- Marks the spot on a capo's steel arm where the thumb squeezes to free a latch, and gives it a grip.
- Datum: the stud's axis on the arm's outer face.
- Arm: 2.8 mm thick and 6.35 mm wide, with a 2.1 mm hole, countersunk at 90 degrees to 3.2 mm on the inner face.
- Felt is stuck over the inner face, so nothing may stand proud there.
- A latch ring on the same outer face sits 3.8 mm from the axis when shut, and can overshoot by 0.55 mm toward it.
- Load: a thumb pressing straight in with up to 40 N, many times a day. It must never work loose.
- Bare skin and sweat; sharp edges aren't acceptable.
- Yearly need: 20,000.

A small round part with a head and a tail, needed by the thousand, is a cold-heading job. A few blows form it from C10C wire with hardly any waste, and that steel stays soft enough to rivet.

The 2 mm tail passes the 2.1 mm hole and is upset into the countersink. It fills the 3.2 mm cone flush, so the felt lies flat and the stud can't pull out.

The head is 6.2 mm across: almost the arm's full width, and 0.7 mm clear of the shut ring, which leaves about 0.1 mm when the ring overshoots. It stands 1.7 mm high, enough for a thumb to find without looking. A dish 4.3 mm wide and 0.2 mm deep centres the thumb, and the rim is rounded by 0.3 mm. Pressing puts the load straight into the arm through the head's underside, so the rivet only has to hold the stud in place.

Tumbling takes off burrs before the black nickel plating.

The model, in FreeCAD:

```python
"""Thumb stud. As riveted: the head stands on z = 0, the tail fills the arm's countersink."""

import FreeCAD as App
import Part
from FreeCAD import Vector

ARM_T = 2.8
STUD_D = 6.2
STUD_H = 1.7
STUD_EDGE = 0.3
DISH_D, DISH_DEEP = 4.3, 0.2
RIVET_D = 2
RIVET_HEAD = 3.2

sink = (RIVET_HEAD - RIVET_D) / 2
section = [
    (0, -ARM_T), (RIVET_HEAD / 2, -ARM_T), (RIVET_D / 2, sink - ARM_T), (RIVET_D / 2, 0),
    (STUD_D / 2, 0), (STUD_D / 2, STUD_H), (DISH_D / 2, STUD_H),
    (DISH_D / 2 - DISH_DEEP / 2, STUD_H - DISH_DEEP), (0, STUD_H - DISH_DEEP),
]

outline = Part.makePolygon([Vector(x, 0, z) for x, z in section + section[:1]])
stud = Part.Face(outline).revolve(Vector(0, 0, 0), Vector(0, 0, 1), 360)

rims = [
    e for e in stud.Edges
    if isinstance(e.Curve, Part.Circle) and abs(e.Curve.Radius - STUD_D / 2) < 1e-6
]
result = stud.makeFillet(STUD_EDGE, rims)
Part.show(result)
```
